- Needed: 200,000 a year.
- Job: press the two copper jaws of a fuse clip together, so that they keep their grip when the copper is warm.
- Datum: inside face of the clip's base, on its middle plane.
- Jaws: 8.5 wide, outer faces 13.15 from the middle at the base, leaning in 0.5 degree. They flare outward from 17.4 up. The base's back face is 2 below the datum.
- Force: 35 N on each jaw, close to where the cap sits, 14 to 15 up.
- A fuse cap spreads each jaw 0.3 at every closing.
- Housing: a fork 2.3 wide with its floor 4.15 below the datum; grooves 2.8 wide beside the jaws, with floors 15.5 from the middle.
- It carries no current by design, and is pushed on by hand from behind the base.

A U of round wire does this in one piece and fits the narrow fork. Its legs run up the outside of the jaws and end 15.35 above the datum, level with the cap and below the flare.

The wire is 2 mm stainless spring steel 301, which needs no plating. Each leg has a lever of 18.4 down to the wire across the back, so 35 N gives 644 N mm and 644 / 0.785 = 820 MPa. Wire of 1.5 mm would see over 1,900 MPa at the same force, too much for it.

A wire former bends the U further shut than it sits, and it is sprung open over the jaws. In place the legs lean in slightly more than the jaws, so their tips do the pressing. The corners have a 3.1 inside radius, about one and a half wire diameters.

The model, in CadQuery:

```python
"""Backup spring."""

from math import cos, radians, sin, tan
import cadquery as cq

CLIP_T = 2
JAW_X = 12.15
JAW_LEAN = 0.5
WIRE_D = 2
WIRE_R = 4.1
WIRE_LEG = 18.4


def polar(radius, angle, centre):
    return centre[0] + radius * cos(radians(angle)), centre[1] + radius * sin(radians(angle))


def mirrored(points):
    return points + [(-x, y) for x, y in reversed(points) if x]


def spring_path():
    """The legs lean in further than the jaws, so that their tips press."""
    root = (JAW_X + (CLIP_T + WIRE_D) / 2 + 0.1, -CLIP_T - WIRE_D / 2 - 0.05)
    angle = 90.4 + JAW_LEAN
    # distance from the sharp corner to either end of its bend
    setback = WIRE_R / tan(radians((180 - angle) / 2))
    return mirrored([
        polar(WIRE_LEG, angle, root),
        polar(setback, angle, root),
        (root[0] - setback, root[1]),
    ])


points = spring_path()
tip, bend = points[:2]

path = (
    cq.Workplane("XZ")
    .moveTo(*tip)
    .lineTo(*bend)
    .tangentArcPoint(points[2], relative=False)
    .lineTo(*points[3])
    .tangentArcPoint(points[4], relative=False)
    .lineTo(*points[5])
    .wire()
)

wire_end = cq.Plane(
    origin=(tip[0], 0, tip[1]),
    normal=(bend[0] - tip[0], 0, bend[1] - tip[1]),
)

result = cq.Workplane(wire_end).circle(WIRE_D / 2).sweep(path)
```
